A lifting magnet's coil needs a carrier that insulates it from the steel and holds its two solder pins. It drops into a ring-shaped pocket between a 45 mm pole and an 86 mm wall, with a floor 29 mm below the magnet's face and 0.8 mm corner radii.

It takes 1,419 turns of wire, 0.44 mm over the enamel, within 76 mm diameter, plus 0.4 mm of tape. Two 1.4 mm cable cores already stand in the pocket at radius 39.9 mm, and the coil must pass over them. The pins, 1 x 10 mm, lie 5 mm to each side and reach out over the cores. A hole in the floor, 3.4 mm across and 3 mm deep, lies opposite at radius 33 mm.

Resin fills the pocket to 1.3 mm below the face and must cover the pins' mounts by 2.5 mm. The coil reaches about 95 °C. Yearly need: 2,000.

Glass-filled PBT insulates and stands 95 °C, and moulding forms all the notches and bosses at once. The winding space is 19 mm wide from a 48 mm barrel, so 33 slightly nested layers of 43 turns make the 1,419. The bore starts at 45.4 mm and opens by 0.5° for release, which leaves a wall of 1.3 to 1.1 mm. The flanges are 1.5 mm at the root, with 1° of draft inside. A 0.5 mm chamfer at the rear of the bore clears the pocket's corner radius.

An 18 mm wide notch through both flanges, from 38.5 mm out, passes the standing cores and stays outside the tape. A 3 mm peg enters the floor's hole and keeps the notch in line with them.

Two bosses on the front flange grip the pins over 4 mm in 0.92 mm holes, and lie under 3 mm of resin. Four 6 mm edge notches let resin in and air out.

CAD program (build123d, mm):

```python
"""Bobbin, as it lies in the magnet: z is 0 at the magnet's face and grows toward the pocket's floor; the cable's cores stand on the +y side."""

from functools import cache
from math import radians, tan
from build123d import *

POLE_D = 45
POCKET_DEPTH = 29  # from the magnet's face to the pocket's floor, on which the rear flange lies
PEG_AT = (0, -33)  # the bobbin's peg turns its terminals to the cable entry
BOBBIN_Z = 7
BOBBIN_BORE = POLE_D + 0.4
BARREL_D = 48
FLANGE_D = 84
FLANGE_T = 1.5
FLANGE_DRAFT = 1
BORE_DRAFT = 0.5
ROOT_FILLET = 0.4
BOBBIN_LEAD_IN = 0.5
NOTCH_W = 18  # through both flanges: the way of the cable's cores
NOTCH_Y = 38.5
VENT_D = 6  # notches in the front flange: resin in, air out
VENT_COUNT = 4
LEAD_SLOT_W = 1.2  # in the front flange; the winding's start lies in it, clear of the layers
LEAD_SLOT_Y = BARREL_D / 2 + 0.5
PEG_D = 3
PEG_L = 2
BOSS_W = 2.8  # one for each terminal, on the front flange
BOSS_L = 5
BOSS_H = 2.7
BOSS_Y = 34.5
TERMINAL_GRIP = 4
TERMINAL_HOLE_D = 0.92
TERMINAL_X = 5
TERMINAL_Z = BOBBIN_Z - BOSS_H + BOSS_W / 2
WINDING_Z = (BOBBIN_Z + FLANGE_T, POCKET_DEPTH - FLANGE_T)
TERMINAL_PLACES = [Pos(side * TERMINAL_X, BOSS_Y - TERMINAL_GRIP, TERMINAL_Z) * Rot(-90, 0, 0) for side in (-1, 1)]
ON_BASE = (Align.CENTER, Align.CENTER, Align.MIN)


def rim(part, d, z):
    """The round edge of diameter d at height z."""
    return [e for e in part.edges().filter_by(GeomType.CIRCLE) if abs(e.radius - d / 2) < 1e-3 and abs(e.arc_center.Z - z) < 1e-3]


def between_flanges(d0, d1):
    """The half section of the room between the bobbin's drafted flanges, from diameter d0 to d1."""
    lean0, lean1 = ((d - BARREL_D) / 2 * tan(radians(FLANGE_DRAFT)) for d in (d0, d1))
    front, rear = WINDING_Z
    return [(d0 / 2, front - lean0), (d1 / 2, front - lean1), (d1 / 2, rear + lean1), (d0 / 2, rear + lean0)]


@cache
def make_bobbin():
    rear_bore = BOBBIN_BORE + 2 * (POCKET_DEPTH - BOBBIN_Z) * tan(radians(BORE_DRAFT))
    with BuildPart() as bobbin:
        with BuildSketch(Plane.XZ):
            Polygon((BOBBIN_BORE / 2, BOBBIN_Z), (FLANGE_D / 2, BOBBIN_Z), (FLANGE_D / 2, POCKET_DEPTH), (rear_bore / 2, POCKET_DEPTH), align=None)
            Polygon(*between_flanges(BARREL_D, FLANGE_D), align=None, mode=Mode.SUBTRACT)
        revolve(axis=Axis.Z)
        fillet([e for z in WINDING_Z for e in rim(bobbin, BARREL_D, z)], ROOT_FILLET)
        chamfer(rim(bobbin, rear_bore, POCKET_DEPTH), BOBBIN_LEAD_IN)
        # cable notch
        with BuildSketch(Plane.XY.offset(BOBBIN_Z)):
            with Locations((0, NOTCH_Y)):
                RectangleRounded(NOTCH_W, NOTCH_W, FLANGE_T, align=(Align.CENTER, Align.MIN))
        extrude(amount=POCKET_DEPTH - BOBBIN_Z, mode=Mode.SUBTRACT)
        # vents and lead slot
        with BuildSketch(Plane.XY.offset(BOBBIN_Z)):
            with PolarLocations(FLANGE_D / 2, VENT_COUNT, 180 / VENT_COUNT):
                Circle(VENT_D / 2)
            with Locations((0, LEAD_SLOT_Y)):
                Rectangle(LEAD_SLOT_W, FLANGE_D / 2, align=(Align.CENTER, Align.MIN))
        extrude(amount=FLANGE_T, mode=Mode.SUBTRACT)
        # terminal bosses
        with BuildSketch(Plane.XY.offset(BOBBIN_Z)):
            with Locations((-TERMINAL_X, BOSS_Y), (TERMINAL_X, BOSS_Y)):
                Rectangle(BOSS_W, BOSS_L, align=(Align.CENTER, Align.MAX))
        extrude(amount=-BOSS_H)
        with Locations(*TERMINAL_PLACES):
            Cylinder(TERMINAL_HOLE_D / 2, TERMINAL_GRIP, align=ON_BASE, mode=Mode.SUBTRACT)
        # peg
        with BuildSketch(Plane.XY.offset(POCKET_DEPTH)):
            with Locations(PEG_AT):
                Circle(PEG_D / 2)
        extrude(amount=PEG_L)
        chamfer(rim(bobbin, PEG_D, POCKET_DEPTH + PEG_L), BOBBIN_LEAD_IN)
    return bobbin.part


result = make_bobbin()
```
